Sixty a year of these are wanted: a terminal that grips the end of one thin actuator wire or rope, 0.5 mm thick, and joins it to a conductor.

It sits in a plastic pocket 5.5 mm wide and 8.25 mm high. At the copper rod's end of the machine the pocket is 12.25 mm long and closed at the rear; at the other end it is 12 mm long and open there. The wire enters at the front, 1.55 mm above the terminal's underside, and pulls it forward against the pocket's end with 35 N, or 57 N at worst. From above, the housing gives access through two 2.5 mm holes, 2.3 and 9.7 mm behind the front.

It carries 2.3 A. At one end of the machine the conductor is a 1.4 mm copper rod that passes straight across three terminals, 9.7 mm behind the front and 0.95 mm above the wire's centre. At the other end it is a 1 mm core beside the wire. The alloy wire takes no solder, and both wire and conductor must come out again for service.

Since solder is ruled out, the wire is clamped by screws. Brass C360 conducts, and drills and taps easily. The body is a 12 x 5 x 8 mm length sawn from flat bar, so a simple jig for the holes does the rest.

A 2.4 mm bore runs lengthwise, centred 2.5 mm above the underside, which puts the wire on its floor at the required height. Two M2 screws press down from above. The bore is only 0.2 mm wider than the screw on each side, so a 0.5 mm wire can't slip past it. Above the bore 4.3 mm remain for thread, about twice the screw's diameter.

The front screw grips the wire alone and takes the pull. The rear one presses the conductor onto the wire. A 2.2 mm cross hole at that screw, level with the bore, lets the copper rod pass through.

Below and beside the bore 1.3 mm of brass is left.

The part in FreeCAD (millimetres):

```python
"""Terminal insert."""

import FreeCAD as App
import Part
from FreeCAD import Vector

INSERT_L, INSERT_W, INSERT_H, INSERT_BORE, INSERT_BORE_Z = 12, 5, 8, 2.4, 2.5  # the wire can't slip past a screw in this bore
INSERT_SCREWS, INSERT_CROSS_HOLE = (2.3, 9.7), 2.2
CLAMP_SCREW_D = 2


def screw_clamp(width, height, bore, bore_z):
    """A brass block with a bore along x, and two screws that press what lies in it onto its floor."""
    clamp = Part.makeBox(INSERT_L, width, height, Vector(0, -width / 2, 0))
    clamp = clamp.cut(Part.makeCylinder(bore / 2, INSERT_L + 2, Vector(-1, 0, bore_z), Vector(1, 0, 0)))
    for x in INSERT_SCREWS:
        clamp = clamp.cut(Part.makeCylinder(CLAMP_SCREW_D / 2, height - bore_z, Vector(x, 0, bore_z)))
    return clamp


terminal = screw_clamp(INSERT_W, INSERT_H, INSERT_BORE, INSERT_BORE_Z)
cross_hole = Part.makeCylinder(
    INSERT_CROSS_HOLE / 2,
    INSERT_W + 2,
    Vector(INSERT_SCREWS[1], -INSERT_W / 2 - 1, INSERT_BORE_Z),
    Vector(0, 1, 0),
)
terminal = terminal.cut(cross_hole).removeSplitter()

result = terminal
Part.show(result)
```
